A battery tray hangs below a hexacopter on four round rods. This piece goes between each rod's end and the sheet it is screwed to, above and below.

- The rod is 5 mm in diameter and has an M3 thread in its end.
- The sheet is laminate, 1.5 or 2 mm thick, with a 3.2 mm hole. An M3 x 8 screw comes through it from the far side into the rod.
- The rod's end must stand 1 mm off the sheet.
- The joint must not dent the laminate, and the rod must stay centred on its hole.
- In a hard landing each rod carries 30 N.
- The battery passes 8 mm from the rod's axis.
- 2,400 a year, used outdoors.

The landing load is small; the screw's clamping force on the laminate matters more. A bare 5 mm rod end round a 3.2 mm hole would press on about 12 mm². This foot is a 7 mm turned cup that presses on 30 mm², and it stays well clear of the battery.

On the sheet's far face the screw's head presses with the same force on only about 12 mm², so the head sets the torque. At 0.5 N m the screw pulls about 830 N, which is 27 MPa under the foot and 69 MPa under the head. The laminate stands well over 100 MPa across its thickness, so the screws are tightened to 0.5 N m and no more.

Its floor is 1 mm thick, which sets the rod's distance from the sheet. The screw passes through a 3.2 mm hole in it and still has at least 5 mm of thread in the rod. It also keeps the rod centred on the sheet's hole, to within the 0.1 mm of play that it has there all round. Above the floor a bore of 5.1 mm, 6 mm deep, keeps the foot centred on the rod with 0.05 mm of play all round.

I turn it complete from 6061 bar, with a 0.3 mm chamfer on the open rim, and anodise it against the weather.

The model, in CadQuery:

```python
"""Rod foot."""

import cadquery as cq

SEAT_PLAY = 0.05  # all round the rod in its bore
LEAD_IN = 0.3
M3_CLEAR = 3.2
ROD_D = 5
FOOT_D, FOOT_H, FOOT_FLOOR = 7, 7, 1

foot = (
    cq.Workplane("XY")
    .circle(FOOT_D / 2)
    .extrude(FOOT_H)
    .faces(">Z")
    .edges()
    .chamfer(LEAD_IN)
    .faces(">Z")
    .workplane(origin=(0, 0, FOOT_H))
    .cboreHole(M3_CLEAR, ROD_D + 2 * SEAT_PLAY, FOOT_H - FOOT_FLOOR)
)

result = foot
```
